Each end of an RF coil comes down to an earthed deck and has to be held there, and its current taken through to the underside without touching the deck. One of these parts does that at each end: two per machine, 160 a year.

Heights are from the deck's top face, on the part's upright axis.

- **Coil lead:** 6 mm copper, upright, lowered in from above. It ends at +14 mm and must come out again for service.
- **Insulating bushes:** one on each side of the 3 mm deck, both 20 mm across with a 5.2 mm bore. Their outer faces are at +8 and −11 mm.
- **Pillar below:** it bears on the lower bush and has an M4 thread 10 mm deep in its top. It carries the current on.
- **Earthed rod:** 10 mm across and level, its axis at +30 mm and 15 mm to one side. Stay at least 3 mm away from it.

The current is at most 14 A at 13.56 MHz, at up to 1.5 kV peak.

One turned piece does both jobs: a socket on top for the lead, and a stud below that goes through the deck. Brass C360 conducts well enough and cuts clean threads.

The head is 14 across and rests on the upper bush. Its socket is 6.1 wide and 12 deep, open upward because the lead arrives from above. An M4 set screw from the side grips the lead. The wall is (14 − 6.1)/2 = 3.95 thick, so a screw 4 long ends flush and adds nothing toward the rod.

The head is 18 high, so its top is at +26, with a 1 mm chamfer. That keeps it 4.4 from the earthed rod. A head as high as the rod's axis would leave 15 − 7 − 5 = 3.

Bushes and deck stack up to 19. The stud is 28 long: a 5 mm shank that fits the bushes, then 11 of M4 thread. The thread starts inside the lower bush, so the pillar can clamp the stack, and enters the pillar by 9.

CAD program (OpenSCAD, mm):

```openscad
// Antenna post. Grips a lead of the antenna; its M4 stud passes through the deck.
// z = 0 is the head's underside, 8 mm above the deck's top face.

$fn = 96;

EDGE = 0.5;
POST_D = 14;
POST_H = 18;
POST_STUD = 28;
POST_THREAD = 11;
POST_SHANK = 5;
POST_BORE = 6.1;
POST_SOCKET = 12;
POST_FOOT = [
    [4 - 2 * EDGE, -POST_STUD],
    [4, EDGE - POST_STUD],
    [4, POST_THREAD - POST_STUD],
    [POST_SHANK, POST_THREAD - POST_STUD + EDGE],
    [POST_SHANK, 0],
    [POST_D, 0]
];
POST_TOP = [
    [POST_D, POST_H - 2 * EDGE],
    [POST_D - 4 * EDGE, POST_H]
];
eps = 0.01;

// Revolves a profile of [diameter, z] about z.
module turned(profile) {
    rotate_extrude()
        polygon([for (p = profile) [p[0] / 2, p[1]]]);
}

// A hole that goes down from the origin.
module drill(d, depth = 12) {
    translate([0, 0, -depth])
        cylinder(d = d, h = depth + eps);
}

difference() {
    turned(concat([[0, -POST_STUD]], POST_FOOT, POST_TOP, [[0, POST_H]]));

    translate([0, 0, POST_H])
        drill(POST_BORE, POST_SOCKET);

    translate([POST_D / 2, 0, POST_H - 5])
        rotate([0, 90, 0])
            drill(4, POST_D / 2);  // tapped
}
```
